This piece keeps a 42 g battery down in the hull of a small tracked vehicle, even upside down, and comes off with a screwdriver when the battery is changed. From the hull's inner floor, the battery's top is at 17 mm; it is 43 mm long across the hull and 31 mm wide. A soft foam pad, 36 x 14 mm and 4 mm thick when free, lies on top of it and has to be squeezed to 2.8 mm. On each side of the battery stands a boss 5.8 mm across, its top at 19.8 mm, with a 1.8 mm pilot hole; the two holes are 49.8 mm apart. The hull's inner walls are 56.2 mm apart. One goes into each vehicle, ten a year, for indoor use.

The bosses already stand at the height that squeezes the pad, so a straight flat bar is enough, with no steps or legs. It is 55.6 mm long and covers both bosses, with 0.3 mm left to each hull wall. Its 14 mm width matches the pad.

The battery's own weight is only 0.41 N. Hung at mid-span it gives 0.41 x 49.8 / 4 = 5 N mm, or 0.4 MPa in a 2.4 mm thick bar. The thickness is there for stiffness against the foam, so that the bar stays flat and the pad presses evenly.

PLA is stiff, and printed flat and solid its layers run along the span. Two 2.4 mm holes pass 2.2 mm tapping screws, which reach 5.6 mm into the bosses. The corners are rounded to 2 mm.

The model, in CadQuery:

```python
"""Battery clamp. z = 0 is its underside, 19.8 mm above the hull's inner floor; x runs across the hull."""

import cadquery as cq

HULL_W = 61
WALL = 2.4
PLAY = 0.3
BATTERY_L = 43
BATTERY_PLAY = 0.5
CLAMP_W, CLAMP_T = 14, 2.4
SCREW_HOLE = 2.4
INNER_Y = HULL_W / 2 - WALL
BAY_Y = BATTERY_L / 2 + BATTERY_PLAY
CLAMP_BOSS_D = INNER_Y - PLAY - BAY_Y
CLAMP_SCREW_GAP = 2 * BAY_Y + CLAMP_BOSS_D

# A bar over the battery
clamp = (
    cq.Workplane("XY")
    .rect(CLAMP_SCREW_GAP + CLAMP_BOSS_D, CLAMP_W)
    .extrude(CLAMP_T)
    .edges("|Z")
    .fillet(2)
    .cut(
        cq.Workplane("XY")
        .rarray(CLAMP_SCREW_GAP, 1, 2, 1)
        .circle(SCREW_HOLE / 2)
        .extrude(CLAMP_T)
    )
)

result = clamp
```
